A robot's control cabinet has a wrap-round front and top sheet. This panel closes each side and frames the door. Datum: column axis x 0, floor z 0.

- Cabinet outline: back x -207, front x 743, bottom z 215, top z 1,188. From (369, 1,188) the console slopes down at 36° and rounds into the front at R100.
- Door: x 100 to 678, z 284 to 1,120. Its top edge slopes at 36° from x 345, and its front upper corner is R45. It weighs about 8 kg and lies flush with the panel.
- Two surface hinges: M4 screws at x 85.5, z 344 ±13 and 1,057 ±13.
- Edges are touched whenever the door is open.
- 300 a year, left and right together.

Left and right differ only in which face looks outward, so I keep the panel flat and without handed features. One laser program then serves all 300.

The load is small: an open door pulls on the upper hinge with 8 x 9.81 x 0.29 / 0.713 = 32 N. DC01 sheet of 2 mm carries that, but is under three pitches thick for an M4 thread. The four hinge holes are therefore 5.4 mm, for clinch nuts pressed in from behind.

The outside follows the console's section, so the two sheets meet flush and can be welded along the corner. The opening is the door's own outline moved out by 3 mm, with its front corner at R48, so the gap is 3 mm along every side and round that corner. The other corners are R3 like the door's own, which widens the gap to 4.2 mm at the three square ones. At least 60 mm of sheet stays below and in front of it. The cut edges are broken by 0.3 mm on both faces.

The model, in OpenSCAD:

```openscad
// Side panel. It lies flat: x is measured from the column's axis, y is the height above the floor, and z is the sheet's thickness.

$fn = 180;
eps = 0.01;

CLINCH_D = 5.4;  // clinch nuts: shank
EDGE_BREAK = 0.3;

DECK_Z = 215;
CAB_X0 = -207;
CAB_X1 = 743;
CAB_TOP = 1188;
SHEET = 2;
SLOPE_X = 369;
SLOPE = 36;
NOSE_R = 100;
BEND_R = 2;
NOSE_Z = CAB_TOP - (CAB_X1 - SLOPE_X) * tan(SLOPE);

DOOR_X0 = 100;
DOOR_X1 = 678;
DOOR_Z0 = 284;
DOOR_Z1 = 1120;
DOOR_SLOPE_X = 345;
DOOR_R = 45;
DOOR_GAP = 3;

HINGE_Z = [344, 1057];
HINGE_SCREW_X = 13;
HINGE_SCREW_PITCH = 26;
HINGE_X = DOOR_X0 - DOOR_GAP / 2;

function unit(v) = v / norm(v);

// The arc of radius r that rounds corner p, between its neighbours a and b.
function arc(a, p, b, r) =
    let (
        u = unit(a - p),
        v = unit(b - p),
        half = asin(norm(u - v) / 2),
        c = p + unit(u + v) * r / sin(half),
        start = atan2(-u[1], -u[0]) - 90,
        turn = 180 - 2 * half,
        steps = ceil(turn * $fn / 360)
    )
    [for (i = [0 : steps]) c + r * [cos(start + turn * i / steps), sin(start + turn * i / steps)]];

// A convex, counterclockwise polygon with a radius for each corner; 0 leaves it sharp.
module rounded_polygon(points, radii) {
    n = len(points);
    polygon([
        for (i = [0 : n - 1])
            each radii[i] > 0
                ? arc(points[(i + n - 1) % n], points[i], points[(i + 1) % n], radii[i])
                : [points[i]]
    ]);
}

// The door's edge, moved outward by grow.
module door_outline(grow) {
    slope_x = DOOR_SLOPE_X + grow * tan(SLOPE / 2);
    x0 = DOOR_X0 - grow;
    x1 = DOOR_X1 + grow;
    z0 = DOOR_Z0 - grow;
    z1 = DOOR_Z1 + grow;
    nose = [x1, z1 - (x1 - slope_x) * tan(SLOPE)];
    rounded_polygon(
        [[x0, z0], [x1, z0], nose, [slope_x, z1], [x0, z1]],
        [3, 3, DOOR_R + grow, 3, 3]
    );
}

module panel_outline() {
    rounded_polygon(
        [[CAB_X0, DECK_Z], [CAB_X1, DECK_Z], [CAB_X1, NOSE_Z], [SLOPE_X, CAB_TOP], [CAB_X0, CAB_TOP]],
        [0, 0, NOSE_R, BEND_R + SHEET, 0]
    );
}

// The full sheet, with both outer edges chamfered.
module blank(edge) {
    hull() {
        linear_extrude(SHEET) offset(delta = -edge) panel_outline();
        translate([0, 0, edge]) linear_extrude(SHEET - 2 * edge) panel_outline();
    }
}

// Widens the door opening towards the face at z = 0.
module opening_chamfer(edge) {
    hull() {
        translate([0, 0, -eps]) linear_extrude(eps) offset(delta = edge) door_outline(DOOR_GAP);
        translate([0, 0, -eps]) linear_extrude(edge + eps) door_outline(DOOR_GAP);
    }
}

module opening(edge) {
    translate([0, 0, -eps]) linear_extrude(SHEET + 2 * eps) door_outline(DOOR_GAP);
    opening_chamfer(edge);
    translate([0, 0, SHEET]) mirror([0, 0, 1]) opening_chamfer(edge);
}

module hinge_holes(side) {
    for (z = HINGE_Z, k = [-1, 1])
        translate([HINGE_X + side * HINGE_SCREW_X, z + k * HINGE_SCREW_PITCH / 2, -eps])
            cylinder(d = CLINCH_D, h = SHEET + 2 * eps);
}

module side_panel(edge = EDGE_BREAK) {
    difference() {
        blank(edge);
        opening(edge);
        hinge_holes(-1);
    }
}

side_panel();
```
